The last link of a robot arm joins the wrist drive to the tool flange and houses a circuit board, two buttons and a socket. Heights count from the wrist housing's face.

The drive, 62 mm across, ends in a face at 32 mm with a 32 mm boss, eight M3 screws on a 44 mm circle (30° steps, none on X or Y) and a 4 mm dowel on X. The tool flange, 84 mm across, seats at 49 mm with six M3 screws on a 76 mm circle from 30° and a 3 mm dowel opposite X. The O-ring on its 70.2 mm spigot, 2.8 mm long, needs a 70.4 mm bore. The board, 66 mm across, stands on three M3 pillars on a 58 mm circle from 60°. A light ring, 83 mm inside, and its 80 mm board fit below 19 mm; two M2 screws, 36.2 mm from the axis on Y, hold that board. The M8 × 1 socket faces X at x = 59, height 41 mm. M10 × 1 buttons seat at (48.7, ±15.2, 33) mm, facing ±60° from X. It must bear 45 N m and 100 N at the flange; 800 yearly.

Threads and pockets from both ends and three sides make this a milling job. I use 6061-T6 and anodise it grey. Wrought metal also bears the screw heads directly.

A 5.5 mm web at 32 mm carries the drive. Eight M3 screws at 3.3 kN hold 8 × 3300 × 0.15 × 0.022 = 87 N m by friction, nearly twice the peak.

Above the web, a 70.4 mm room takes the board. The body is 86 mm across, so 7.8 mm of wall is left for the flange's screws, and a 1 mm rim surrounds the flange.

Buttons and socket need more depth than that wall has, so a block grows from the side to x = 59 mm. Its flanks slope to face the buttons' directions, and wells sink the buttons' seats by 3.5 mm. That guards against accidental presses: the buttons are 3.2 mm high, so they end 0.3 mm below the flanks, and nothing flat that leans on a flank presses them. In wells 1.5 mm deep they would stand 1.7 mm proud.

A slot, 14 × 6 mm, runs up from the light's board into a milled bay, so the leads of light and buttons reach the room inside the body.

The part in CadQuery (millimetres):

```python
"""Tool body."""

import math
import cadquery as cq

WRIST = 155
DOWEL_PLAY = 0.03
DOWEL_PRESS = 0.02
LEAD_IN = 0.4
PITCH = {2: 0.4, 3: 0.5}
TAP_DRILL = {2: 1.6, 3: 2.5}
CLEAR = {3: 3.4}
M2_THREAD, M3_THREAD = 5, 7  # depth of blind threads
DOWEL_D = 3
LINK_DOWEL_D = 4

# The small joint, and the heights that follow from its sizes
roll_seat, body_d, gear_length = 96, 62, 27
carrier_t = 2.5
output_t, pilot, web, link_pcd, link_screw, link_screws = 2.5, 32, 5.5, 44, 3, 8  # output
out = carrier_t + gear_length
web_front = out + output_t
web_back = web_front + web
pocket_d = body_d + 2

ISO_BOSS_HEIGHT = 6
TOOL_D, TOOL_TOP = 86, 19
TOOL_FACE = WRIST - roll_seat
TOOL_END = TOOL_FACE - ISO_BOSS_HEIGHT
LIGHT_SEAT_D = 83
LIGHT_SEAT = 1.5
BLOCK_TIP, BLOCK_HALF, BLOCK_FLANK, BLOCK_END, BLOCK_CORNER = 59, 13.31, 30, 48, 4
BUTTON_Z, BUTTON_FROM_TIP, BUTTON_THREAD, BUTTON_DEPTH, BUTTON_WELL, BUTTON_SUNK = 33, 9.85, 10, 6, 17, 3.5  # sunk deeper than the buttons' height of 3.2
TOOL_ROOM_D, TOOL_PLATE_D, TOOL_PLATE_T, TOOL_PLATE_PCD, TOOL_PLATE_SCREWS = 70.4, 84, 4, 76, 6
WIRE_WAY_R, WIRE_WAY_D, WIRE_SLOT, TOOL_SOCKET_Z = 36.5, 6, 14, 41
BAY_X, BAY_D, BAY_HEIGHT, BAY_SILL = 27, 32, 8, 0.5  # opens the wire slot and the socket's hole into the room
TOOL_SOCKET_THREAD, TOOL_SOCKET_DEPTH, FINE_PITCH, BUTTON_WAY = 8, 8, 1, 16.5
TOOL_BOARD_PCD = 58
TOOL_DOWEL_SUNK = 6.5
LED_BOARD = (80, 67)
LED_SCREW_R = 36.2


def circle_of(pcd, count, start=0):
    """The (x, y) of holes on a bolt circle."""
    angles = [math.radians(start + 360 * k / count) for k in range(count)]
    return [(pcd / 2 * math.cos(a), pcd / 2 * math.sin(a)) for a in angles]


def disc(d, z0, z1, spots=((0, 0),), plane="XY"):
    return cq.Workplane(plane).workplane(offset=z0).pushPoints(list(spots)).circle(d / 2).extrude(z1 - z0)


def drilled_depth(m, thread):
    return thread + round(4 * PITCH[m] * 2) / 2


def tapped(m, z, thread, spots, way=-1):
    """A blind thread from the face at z, with its deeper tap hole."""
    thread_hole = disc(m, z - way * 0.1, z + way * thread, spots)
    return thread_hole.union(disc(TAP_DRILL[m], z, z + way * drilled_depth(m, thread), spots))


# The drive's screws stand in four groups; one gap takes the dowel, and two take the screws of the drive's own flange.
LINK_HOLES = [spot for k, spot in enumerate(circle_of(link_pcd, link_screws + 4)) if k % (link_screws // 4 + 1)]
LINK_DOWEL = (link_pcd / 2, 0)

BLOCK_ROOT = BLOCK_HALF + (BLOCK_TIP - 30) * math.tan(math.radians(BLOCK_FLANK))
TOOL_PLATE_Z = TOOL_END - TOOL_PLATE_T
BAY_FLOOR, TOOL_DOWEL = web_back + BAY_SILL, (-TOOL_PLATE_PCD / 2, 0)
TOOL_PILLARS = circle_of(TOOL_BOARD_PCD, 3, 60)
LED_SCREWS = circle_of(2 * LED_SCREW_R, 2, 90)

# The round body with its side block
block = (
    cq.Workplane("XY", origin=(0, 0, TOOL_TOP))
    .polyline([(30, -BLOCK_ROOT), (BLOCK_TIP, -BLOCK_HALF), (BLOCK_TIP, BLOCK_HALF), (30, BLOCK_ROOT)])
    .close()
    .extrude(BLOCK_END - TOOL_TOP)
    .edges("|Z and >X")
    .fillet(BLOCK_CORNER)
)
body = (
    disc(TOOL_D, TOOL_TOP, BLOCK_END)
    .union(block)
    .edges("|Z")
    .filter(lambda e: 0 < e.Center().x < TOOL_D / 2)
    .fillet(12)
)
body = body.union(disc(TOOL_D, BLOCK_END, TOOL_END))

# The rim that seats the light
rim = disc(LIGHT_SEAT_D - 0.1, TOOL_TOP - LIGHT_SEAT, TOOL_TOP).cut(disc(LED_BOARD[0] + 1, TOOL_TOP - LIGHT_SEAT, TOOL_TOP))
body = body.union(rim)

# The gear's pocket and pilot, the room behind the web, and the plate's seat
inside = (
    cq.Workplane("XZ")
    .polyline([
        (0, TOOL_TOP - LIGHT_SEAT),
        (pocket_d / 2, TOOL_TOP - LIGHT_SEAT),
        (pocket_d / 2, web_front),
        (pilot / 2 + 0.5, web_front),
        (pilot / 2, web_front + 0.5),
        (pilot / 2, web_back),
        (TOOL_ROOM_D / 2, web_back),
        (TOOL_ROOM_D / 2, TOOL_PLATE_Z - LEAD_IN),
        (TOOL_ROOM_D / 2 + LEAD_IN, TOOL_PLATE_Z),
        (TOOL_PLATE_D / 2, TOOL_PLATE_Z),
        (TOOL_PLATE_D / 2, TOOL_END),
        (0, TOOL_END),
    ])
    .close()
    .revolve(360, (0, 0, 0), (0, 1, 0))
)
body = body.cut(inside)

# Holes through the web
body = body.cut(disc(CLEAR[link_screw], web_front - 0.5, web_back + 0.5, LINK_HOLES))
body = body.cut(disc(LINK_DOWEL_D + DOWEL_PLAY, web_front - 0.5, web_back + 0.5, [LINK_DOWEL]))
body = body.cut(disc(3, web_front, web_back, TOOL_PILLARS))

# Screws and dowel of the plate, and screws of the LED board
body = body.cut(tapped(3, TOOL_PLATE_Z, M3_THREAD, circle_of(TOOL_PLATE_PCD, TOOL_PLATE_SCREWS, 30)))
body = body.cut(tapped(2, TOOL_TOP, M2_THREAD, LED_SCREWS, 1))
body = body.cut(disc(DOWEL_D - DOWEL_PRESS, TOOL_PLATE_Z, TOOL_PLATE_Z - TOOL_DOWEL_SUNK - 1, [TOOL_DOWEL]))

body = body.cut(disc(BAY_D, BAY_FLOOR, BAY_FLOOR + BAY_HEIGHT, [(BAY_X, 0)]))

# open at both ends until the LED board goes on, so that the buttons' leads can be led through
wire_slot = (
    cq.Workplane("XY", origin=(WIRE_WAY_R, 0, TOOL_TOP))
    .slot2D(WIRE_SLOT, WIRE_WAY_D, 90)
    .extrude(BAY_FLOOR + 1 - TOOL_TOP)
)
body = body.cut(wire_slot)

# A button in each flank of the block
flank_angle = math.radians(90 - BLOCK_FLANK)
flank = cq.Plane(
    origin=(BLOCK_TIP, BLOCK_HALF, BUTTON_Z),
    xDir=(math.cos(flank_angle), math.sin(flank_angle), 0),
    normal=(0, 0, 1),
)
button_place = cq.Plane(
    origin=flank.toWorldCoords((-BUTTON_SUNK, BUTTON_FROM_TIP, 0)),
    xDir=(0, 0, 1),
    normal=flank.xDir,
)
button = (
    disc(BUTTON_WELL, 0, BUTTON_SUNK + 1, plane=button_place)
    .union(disc(BUTTON_THREAD, 1, -BUTTON_DEPTH - 1, plane=button_place))
    .union(disc(BUTTON_THREAD - FINE_PITCH, 0, -BUTTON_DEPTH - 3, plane=button_place))
    .union(disc(WIRE_WAY_D, 0, -BUTTON_WAY, plane=button_place))
)
body = body.cut(button).cut(button.mirror("XZ"))

# The socket in the block's tip
socket_place = cq.Plane(origin=(BLOCK_TIP, 0, TOOL_SOCKET_Z), xDir=(0, 1, 0), normal=(1, 0, 0))
body = body.cut(disc(TOOL_SOCKET_THREAD, 1, -TOOL_SOCKET_DEPTH - 2, plane=socket_place))
body = body.cut(disc(TOOL_SOCKET_THREAD - FINE_PITCH, 0, TOOL_ROOM_D / 2 - BLOCK_TIP - 1, plane=socket_place))

result = body
```
